A ring is needed to close the front of a robot's last joint, behind the tool. It holds the bearing in and the dust out.

Measure forward from the front face of the bearing's outer ring. The bearing is 40 x 65 x 10, and only its outer ring, from 56.3 to 65 diameter, may be touched. The 86 mm housing around it ends 0.15 further back, with six M3 clearance holes on a 78 circle that lead to threads deep in the wrist. An O-ring in the housing, round the bearing, needs a flat cover up to 69 diameter.

Inside turns a 50 mm steel flange, sealed by a 50 x 62 x 5 lip seal. Tool plates up to 86 across may start at 15. The tool load tries to tip the bearing with 18 N m. For zeroing, a 5 mm gauge pin must find a hole at radius 37, midway between two of the screws. Build rate is 300 robots a year.

The ring's back face does the main work: it stands on the bearing's outer ring, not on the housing, so tightening the screws removes all play there. Its 56 mm bore stays off the inner ring, and the same flat face closes the O-ring's recess.

It is turned from 6061-T6, 86 outside to match the housing and 8 thick, which leaves 7 mm to the nearest tool plate. A 62 mm pocket, 5 deep, takes the lip seal from the front, so the seal can be changed without opening the bearing.

Six M3 heads sink 3.5 mm. Tipping adds about 4 x 18 / (6 x 0.078) = 154 N to the worst screw, which is small for an M3. The sunk heads leave 0.9 mm to the outer edge.

The gauge hole is 5 deep, between two screws. Only the screws place the ring, and their 3.4 mm holes let it shift 0.2 mm either way, which can keep the pin out or move the zero by 0.3 degrees. So the screws are tightened with the gauge pin in its hole, and at a refit with the joint at zero; the pin then fits, and the zero stays. The nearest heads lie 19.5 mm to either side of the pin, so the plate that guides it is to be at most 30 mm wide outside the flange, and a key reaches all six. The ring is painted on its outside and front, as it meets dust and hands; the back face, the seal's pocket, the seats of the screw heads and the gauge hole stay bare.

The part in FreeCAD (millimetres):

```python
"""Seal ring. z runs forward from the wrist's centre; the front face of the bearing's outer ring, from which the brief measures, lies at z = 97."""

import math
import FreeCAD as App
import Part
from FreeCAD import Vector


class Bolts:
    """A ring of like screws."""

    def __init__(self, m, length, pcd, count, start=0):
        self.m, self.length, self.pcd, self.count, self.start = m, length, pcd, count, start

    def on(self, z):
        angles = [math.radians(self.start + 360 * k / self.count) for k in range(self.count)]
        return [Vector(self.pcd / 2 * math.cos(a), self.pcd / 2 * math.sin(a), z) for a in angles]


LEAD = 0.5  # chamfer at the mouth of a seat
ZERO_PIN = 5
FLANGE_SEAL = (50, 62, 5)
J6_ZERO_R = 37
SNOUT_D = 86
SEAL_RING_Y = (97, 105)
J6_BOLTS = Bolts(3, 45, 78, 6, 0)
Z = Vector(0, 0, 1)
CLEARANCE = {3: 3.4, 4: 4.5, 5: 5.5, 6: 6.6, 8: 9, 10: 11, 12: 13.5, 16: 18}
COUNTERBORE = {3: 6.2, 4: 8.2, 5: 9.8, 6: 11, 8: 15, 10: 18, 12: 20}
POINT = math.tan(math.radians(31))  # a 118 degree drill's point, per mm of radius


def broken(profile):
    """A turned profile of (diameter, z, chamfer) as points in the XZ plane, with its chamfers cut."""
    points, out = [Vector(p[0] / 2, 0, p[1]) for p in profile], []
    for k, (here, row) in enumerate(zip(points, profile)):
        size = row[2] if len(row) > 2 else 0
        if size:
            for other in (points[k - 1], points[(k + 1) % len(points)]):
                out.append(here + (other - here).normalize() * size)
        else:
            out.append(here)
    return out


def turned(profile):
    """A profile of (diameter, z, chamfer) revolved about the z axis."""
    points = broken(profile)
    section = Part.Face(Part.makePolygon(points + [points[0]]))
    return section.revolve(Vector(0, 0, 0), Z, 360)


def drilled(shape, places, d, depth):
    """Blind holes with a drill's point."""
    tip = POINT * d / 2
    for place in places:
        hole = Part.makeCylinder(d / 2, depth, place - Z * depth)
        point = Part.makeCone(0, d / 2, tip, place - Z * (depth + tip))
        shape = shape.cut(hole.fuse(point))
    return shape


def passed(shape, places, m, depth, sunk):
    """Clearance holes for screws, counterbored by sunk."""
    for place in places:
        shape = shape.cut(Part.makeCylinder(COUNTERBORE[m] / 2, sunk, place - Z * sunk))
        shape = shape.cut(Part.makeCylinder(CLEARANCE[m] / 2, depth, place - Z * depth))
    return shape


EDGE = 0.3  # chamfer on small pieces
SUNK = {3: 3.5, 4: 5, 5: 5.5, 6: 7.5}  # depth of a counterbore
SEAL_RING = [(FLANGE_SEAL[1] - 6, SEAL_RING_Y[0]), (SNOUT_D, SEAL_RING_Y[0], LEAD), (SNOUT_D, SEAL_RING_Y[1], EDGE), (FLANGE_SEAL[1], SEAL_RING_Y[1], LEAD),
             (FLANGE_SEAL[1], SEAL_RING_Y[1] - FLANGE_SEAL[2]), (FLANGE_SEAL[1] - 6, SEAL_RING_Y[1] - FLANGE_SEAL[2])]

ring = turned(SEAL_RING)
ring = passed(ring, J6_BOLTS.on(SEAL_RING_Y[1]), J6_BOLTS.m, SEAL_RING_Y[1] - SEAL_RING_Y[0], SUNK[3])
ring = drilled(ring, [Vector(0, J6_ZERO_R, SEAL_RING_Y[1])], ZERO_PIN, ZERO_PIN)  # for the gauge pin, which a plate on the turning flange guides; the screws are tightened with the pin in place

result = ring
Part.show(result)
```
